- Rotary slide of a gas valve: turned by the knob, it opens the pilot port, then the main port.
- Datum: knob axis and flat metal seat, in a 30 mm bore. Angles from the main port, anticlockwise from above.
- Ports at 10 mm radius: main, 6.5 mm, at 0°; pilot, 3.2 mm, at 57°. Gas rises through a 9 mm central hole.
- Turns clockwise: at 0° both shut; at 45° only pilot open; from 100° to 250° both fully open.
- Spindle: 8 mm, flat 2 mm from its axis, slides 4.5 mm through the part. Its washer comes down to 14.5 mm above the seat.
- Spring, 15.6 mm inside, presses down with 15 to 22 N.
- A locking pawl, 1.5 mm thick, reaching 10 mm radius, turns along at −38° and slides vertically: its top is 4.7 mm above the seat and drops by 2 mm. Its 2.8 mm spring, 5.8 mm long when the pawl is up, stands above it at 4.9 mm radius.
- 80 °C; 20,000 a year.

The slide must seal flat on metal and turn easily. I mould it in acetal, which slides well on greased metal, and cut the sealing face flat afterwards, because a moulded face warps.

It is a cup 29.5 mm across with a pad under its roof. The pad spans −38° to 77°. With the cup's rim it overlaps the closed ports by at least 1.5 mm, uncovers the main port between 58° and 96°, and at 250° clears the pilot port by 1 mm. A longer pad would soon cover that port again. Two pockets from above leave the pad a 2 mm floor, so it cools evenly.

The hub ends at 12 mm, 2.5 mm below the washer at full push. Its D-shaped hole has 0.1 to 0.35 mm of play, so the spindle slides while it drives. A 15 mm step centres the spring.

At the pad's end a 1.8 mm slot guides the pawl. A blind pocket about 3 mm across above it holds the pawl's spring.

The model, in FreeCAD:

```python
"""Distributor. A shallow cup, greased; the pad under its roof covers the pilot and main ports, and its end drives the pawl. z = 0 is the seat. Angles count from +x, with the main port at -105 degrees; DISC_Z and POCKET_TOP are heights in the valve body."""

import FreeCAD as App
import Part
from FreeCAD import Vector
from math import cos, radians, sin, tan

DISC_D = 30
DISC_Z = 58
SAFETY_BORE = 9
SPINDLE_D = 8
DRIVE_FLAT = 2
DISC_T, DISC_GAP, DISC_HUB, PAD_EDGE = 2, 5, 12, -28
PAWL_ANGLE = -143
PAWL_T = 1.5
PAWL_R = 10
POCKET_AT, POCKET_D, POCKET_TOP, FLAT_TURN = 4.9, 3, 68.5, PAWL_ANGLE - 90

X_AXIS, Z_AXIS = Vector(1, 0, 0), Vector(0, 0, 1)


def polar(radius, angle):
    return Vector(radius * cos(radians(angle)), radius * sin(radians(angle)), 0)


def turned(profile):
    """A solid of revolution from (radius, z) corners."""
    points = [Vector(radius, 0, z) for radius, z in profile]
    face = Part.Face(Part.makePolygon(points + points[:1]))
    return face.revolve(Vector(), Z_AXIS, 360)


def flank(y, z, lean, turn):
    """A large block on the -y side of a wall through (y, z), leaning toward -y as it rises, turned about z."""
    block = Part.makeBox(60, 30, 60, Vector(-30, y - 30, z - 30))
    return block.rotated(Vector(0, y, z), X_AXIS, lean).rotated(Vector(), Z_AXIS, turn)


def sector(z, inner, outer, start, end, taper):
    """A sector of a ring, DISC_GAP deep from z down, narrowing downward."""
    draft = DISC_GAP * tan(radians(taper))
    base = Vector(0, 0, z - DISC_GAP)
    ring = Part.makeCone(outer - draft, outer, DISC_GAP, base)
    ring = ring.cut(Part.makeCone(inner + draft, inner, DISC_GAP, base))
    return ring.common(flank(0, z, -taper, start + 180)).common(flank(0, z, -taper, end))


def flatted(d, flat, turn, height, taper):
    """A round with one flat toward +y, turned about z, narrowing upward."""
    cone = Part.makeCone(d / 2, d / 2 - height * tan(radians(taper)), height)
    return cone.common(flank(flat, 0, taper, turn))


def along_pawl(z, length, width, height, taper):
    """A bar from the axis out along the pawl, narrowing from z; a negative height goes down."""
    h = abs(height)
    draft = h * tan(radians(taper))
    bar = Part.makeWedge(
        0, 0, -width / 2, draft - width / 2, draft,
        length, h, width / 2, width / 2 - draft, length - draft,
    )
    bar = bar.rotated(Vector(), X_AXIS, 90 if height > 0 else -90)
    return bar.translated(Vector(0, 0, z)).rotated(Vector(), Z_AXIS, PAWL_ANGLE)


r, roof = DISC_D / 2 - 0.25, DISC_GAP + DISC_T
part = turned([(r - 1.2, 0), (r, 0), (r - 0.1, roof), (7.6, roof), (7.5, roof + 1.5), (5.9, roof + 1.5), (5.8, DISC_HUB), (0, DISC_HUB), (0, DISC_GAP), (r - 1.3, DISC_GAP)])

# pad
pad = sector(DISC_GAP, SAFETY_BORE / 2 + 0.1, r - 0.5, PAWL_ANGLE, PAD_EDGE + 0.3, 0.6)
part = part.fuse(pad)
for start in (PAWL_ANGLE + 18, PAD_EDGE - 50):
    coring = sector(roof, 7.7, DISC_D / 2 - 2, start, start + 38, 2)
    part = part.cut(coring)

# the pawl's guide stands clear of the seat
guide = along_pawl(DISC_GAP, r - 0.6, 5.6, 1 - DISC_GAP, 1)
slot = along_pawl(0, PAWL_R + 0.3, PAWL_T + 0.3, DISC_GAP, 0.6)
part = part.fuse(guide).cut(slot)

# pocket for the pawl's spring
pocket_at = polar(POCKET_AT, PAWL_ANGLE)
boss = turned([(0, roof), (2.5, roof), (2.4, DISC_HUB), (0, DISC_HUB)]).translated(pocket_at)
pocket = Part.makeCone(POCKET_D / 2 + 0.1, POCKET_D / 2, POCKET_TOP - DISC_Z, pocket_at)
part = part.fuse(boss).cut(pocket)

bore = flatted(SPINDLE_D + 0.35, DRIVE_FLAT + 0.2, FLAT_TURN, DISC_HUB, 0.6)
result = part.cut(bore).removeSplitter()
Part.show(result)
```
